Please design the seal between a motor's terminal box and the flat on the motor housing that it is screwed to.

The box's underside has a groove 2 mm deep and 6 mm wide. It runs round an island of 226 x 68 mm with 8 mm corners, and every hole through the box's floor lies inside that island. The housing's flat is 86 mm wide, and one closed seam between two housing halves crosses it. Box and housing must meet metal to metal, because the box is located that way.

The seal keeps dust and oil mist out of the terminals. It sees only the clamping of four M6 screws and the warmth of the motor, and it is replaced whenever the box comes off. We need 240 a year.

With metal faces that must touch, the groove's depth sets the squeeze. A 3 mm closed-cell foam in a 2 mm groove is pressed by a third, which closes the joint without holding the box off its seat. Closed cells keep oil mist from soaking through.

The ring is 5.2 mm wide and leaves 0.4 mm to each wall of the groove, so it drops in without stretching and has some room to spread. That makes it 237.2 x 79.2 mm outside and 226.8 x 68.8 mm inside, with corners that follow the island.

It is one closed loop without a joint that could leak. Laser cutting from sheet needs no die, which suits 240 a year.

CAD program (build123d, mm):

```python
"""Base gasket."""

from build123d import *

def mirrored(half):
    """An outline that is symmetric about x, from its half at y >= 0."""
    return half + [(p[0], -p[1], *p[2:]) for p in half[::-1]]


def oblong(x, y, radius, grown=0):
    """A rounded rectangle from its half sizes, grown all round."""
    return mirrored([(s * (x + grown), y + grown, radius + grown) for s in (1, -1)])


BOX_L = 270
BOX_W = 160
BOX_WALL = 12
BOX_SIDE = 18
GASKET_T = 3
GASKET_W = 6
POCKET = (BOX_L / 2 - BOX_WALL, BOX_W / 2 - BOX_SIDE, 12)
ISLAND = (113, 34, 8)  # what the groove under the box encloses: every hole through its floor
LID_GASKET, BASE_GASKET = ((oblong(*inner, GASKET_W - 0.4), oblong(*inner, 0.4)) for inner in (POCKET, ISLAND))


def outline(points, plane=Plane.XY):
    """A sketch through (x, y) corners; a third number rounds that corner."""
    with BuildSketch(plane, mode=Mode.PRIVATE) as sketch:
        flat = [p[:2] for p in points]
        clockwise = sum(a[0] * b[1] - a[1] * b[0] for a, b in zip(flat, flat[1:] + flat[:1])) < 0
        Polygon(*(flat[::-1] if clockwise else flat), align=None)
        for x, y, *radius in points:
            if radius:
                fillet(sketch.vertices().sort_by_distance((x, y, 0))[0], radius[0])
    return sketch.sketch


def gasket(outer, window):
    with BuildPart() as part:
        extrude(outline(outer), GASKET_T)
        extrude(outline(window), GASKET_T, mode=Mode.SUBTRACT)
    return part.part


result = gasket(*BASE_GASKET)
```
